An inductive sensor must notice when a sliding carriage nears the rear end of its travel. This part is what it sees.

Measured from the carriage's rear end, with the carriage at its rear stop:
- The carriage has a flat side with two M3 threads, 4 and 11 mm ahead of the end, on one level line.
- The sensor's face is 8 mm high, centred on that line, and reaches from 3 to 26 mm behind the end. It lies parallel to the carriage's side, 1.1 mm short of its plane.
- The sensor's own screw sits 20 mm behind the end. Its 5.7 mm head stands 1.65 mm proud of the sensor's face.
- At least 10 mm of the sensor's length must be covered at the stop.
- The carriage moves at 600 mm/s; there is no other load.
- 300 a year.

An inductive sensor has its full range only on steel, so this is a flat plate of 1.5 mm steel DC01, laser cut, tumbled and zinc plated. Screwed flat on the carriage's side, its inner face passes the sensor at 1.1 mm without a bend or a shim.

Its length is set from both sides. It reaches 15 mm behind the carriage, which covers 12 mm of the sensor at the stop. The sensor's screw head begins at 17.1 mm and stands higher than the gap, so a plate only 3 mm longer would strike it.

The plate is 15 mm high against the sensor's 8 mm, which leaves 3.5 mm above and below for errors of height. Two 3.4 mm holes keep it from turning, and the corners are rounded to 2 mm.

The model, in CadQuery:

```python
"""Y flag. x from the carriage's flat side, y rearward from the carriage's middle (its rear end is at y = 30), z upward from 9 mm below the line of the threads."""

import cadquery as cq

CLEAR = {2: 2.4, 2.5: 2.9, 3: 3.4, 4: 4.5, 5: 5.5}
SHEET = 1.5
POST_W = 30
SHAFT_Z = 53
CARRIAGE_L = 60
Y_SENSOR = (POST_W / 2, 1, 62)
FLAG_SCREWS = [(y, Y_SENSOR[2] - SHAFT_Z) for y in (19, 26)]

result = (
    cq.Workplane("YZ")
    .center(CARRIAGE_L / 2, FLAG_SCREWS[0][1])
    .rect(30, 15)
    .extrude(SHEET)
    .edges("|X")
    .fillet(2)
    .faces(">X")
    .workplane(origin=(0, 0, 0))
    .pushPoints(FLAG_SCREWS)
    .hole(CLEAR[3])
)
```
